Along each long side of a laser cutting table, a rim keeps the loose slats from sliding out endwise. Taking the table's centre line and the top of the bed's cross members as datums, the slats end 795 mm out, their ends reach from 70 to 122 mm up and their tips 150 mm up. A moving cover passes 845 mm out. The rim fits between two end rims whose facing sides are 3140 mm apart, and is held down at two cross members 1250 mm apart, by lugs welded to its inner side. Dragging a 700 kg sheet sideways can push on it with 2 kN, spread along its length. It sees spatter and heat. 400 a year.

Only 50 mm lie between the slat ends and the passing cover. A 40 mm wide tube fills that with 5 mm to spare on each side, enough for the slats to be laid in and for the cover to pass.

At 140 mm high it stands 18 mm above the slats' ends, yet 10 mm below their tips, so a sheet on new slats doesn't touch it. The piece is a plain sawn length of 40 x 140 x 4 S235 box tube, 3140 mm long, with square ends that butt against the end rims.

The sideways push of 2 kN over 3.1 m is 0.64 N/mm. On the 1250 mm that stand out ahead of the front fixing that makes 500 N m, or about 27 MPa across the tube's narrow width, even if nothing else steadies the end. A flat bar would bend far more for the same mass; the closed section also keeps the long rim straight.

CAD program (build123d, mm):

```python
"""Side rim, drawn about its own middle, which lies 820 mm out from the table's centre line. z counts from the floor; the cross members' top is at 600."""

from build123d import *

LEDGE_DEEP = 175
FRAME_Z = (400, 600)
RIM = 40
RIM_Y = (LEDGE_DEEP, 3395)
RIM_TOP = 740
RIM_WALL = 4
UP = (0, 0, 1)
RIGHT = (1, 0, 0)
BACK = (0, 1, 0)
CUT = Mode.SUBTRACT


def around(middle, size):
    return middle - size / 2, middle + size / 2


def outline(corners):
    """A sketch through corners (u, v), or (u, v, radius) where they are rounded."""
    with BuildSketch() as sketch:
        Polygon(*[c[:2] for c in corners], align=None)
        for radius in {c[2] for c in corners if len(c) > 2}:
            fillet([sketch.vertices().sort_by_distance((*c[:2], 0))[0] for c in corners if c[2:] == (radius,)], radius)
    return sketch.sketch


def oblong(u, v, radius=0):
    return outline([(a, b, radius) if radius else (a, b) for a, b in ((u[0], v[0]), (u[1], v[0]), (u[1], v[1]), (u[0], v[1]))])


def prism(sketch, axis, span, mode=Mode.ADD):
    """Extrudes a sketch of (y, z), (x, z) or (x, y) along the third axis."""
    plane, way = {"x": (Plane.YZ, RIGHT), "y": (Plane.XZ, BACK), "z": (Plane.XY, UP)}[axis]
    return extrude(Pos(Vector(way) * min(span)) * (plane.location * sketch), abs(span[1] - span[0]), dir=way, mode=mode)


def tube(axis, u, v, span, wall):
    """Cold-formed rectangular tube."""
    prism(oblong(u, v, 1.5 * wall), axis, span)
    prism(oblong((u[0] + wall, u[1] - wall), (v[0] + wall, v[1] - wall), 0.5 * wall), axis, span, CUT)


with BuildPart() as part:
    tube("y", around(0, RIM), (FRAME_Z[1], RIM_TOP), around(0, RIM_Y[1] - RIM_Y[0] - 2 * RIM), RIM_WALL)

result = part.part
```
